- Task: carry spirit vapour from the end of a tube to a screwed-in jet tip near a flame.
- Datum: the tube's end face, on its axis.
- Tube: 6.5 mm outside, drilled 4.3 mm across and 5.5 mm deep.
- Tip: its shoulder, 3.6 mm across, seats 25 mm from the datum. It has an M2.5 × 0.45 thread, 5 mm long, and is removed for clearing.
- Flow: 2.1 g a minute at 0.2 bar. Test pressure 4 bar.
- The pipe gets hot, and the joint to the tube must hold if the boiler runs dry at 300 °C.
- In full view, on an instrument in the taste of 1820, so it should lead the eye from the tube to the tip.
- 300 a year.

The tube is 6.5 mm across and the tip 3.6 mm, so the pipe carries the taper between them. It drops from 6.5 to 5 mm in the first 1.5 mm, then runs evenly down to 3.6 mm at the tip's shoulder. Turning this from brass C360 bar is simpler than drawing down the end of a tube.

A 4.2 mm spigot, 5 mm long, enters the tube with 0.1 mm on diameter for silver solder, which holds at 300 °C.

A 2.5 mm hole is drilled 17 mm deep from the spigot's end and leaves a 0.85 mm wall there. From there to the tip the bore is 2.05 mm, the tapping size. The M2.5 thread is 6.5 mm deep, 1.5 mm more than the tip's, so the tip seats on its shoulder. Outside the thread the wall is 0.55 mm at the end, ample for 4 bar and a lightly tightened tip.

The part in FreeCAD (millimetres):

```python
"""Jet pipe."""

from math import radians, tan

import FreeCAD as App
import Part
from FreeCAD import Vector

TUBE_D = 6.5
PIPE_L, PIPE_FLARE_L, PIPE_ROOT_D, PIPE_END_D = 25, 1.5, 5, 3.6
PIPE_SPIGOT_D, PIPE_SPIGOT_L, PIPE_BORE, PIPE_BORE_L, PIPE_THREAD_L = 4.2, 5, 2.5, 17, 6.5
TIP_THREAD_D = 2.5
TIP_PITCH = 0.45


def point_length(d):
    """Length of a twist drill's point."""
    return d / 2 / tan(radians(59))


def drilled(d, depth, z0):
    """The cutter for a blind hole with its drill point, up the z axis from z0."""
    bore = Part.makeCylinder(d / 2, depth, Vector(0, 0, z0))
    point = Part.makeCone(d / 2, 0, point_length(d), Vector(0, 0, z0 + depth))
    return bore.fuse(point)


spigot = Part.makeCylinder(PIPE_SPIGOT_D / 2, PIPE_SPIGOT_L, Vector(0, 0, -PIPE_SPIGOT_L))
flare = Part.makeCone(TUBE_D / 2, PIPE_ROOT_D / 2, PIPE_FLARE_L)
taper = Part.makeCone(
    PIPE_ROOT_D / 2, PIPE_END_D / 2, PIPE_L - PIPE_FLARE_L, Vector(0, 0, PIPE_FLARE_L)
)
pipe = spigot.fuse(flare).fuse(taper)
pipe = pipe.cut(drilled(PIPE_BORE, PIPE_BORE_L, -PIPE_SPIGOT_L))

tip_hole = Part.makeCylinder((TIP_THREAD_D - TIP_PITCH) / 2, PIPE_L)
tip_counterbore = Part.makeCylinder(
    TIP_THREAD_D / 2, PIPE_THREAD_L, Vector(0, 0, PIPE_L - PIPE_THREAD_L)
)

result = pipe.cut(tip_hole).cut(tip_counterbore)
Part.show(result)
```
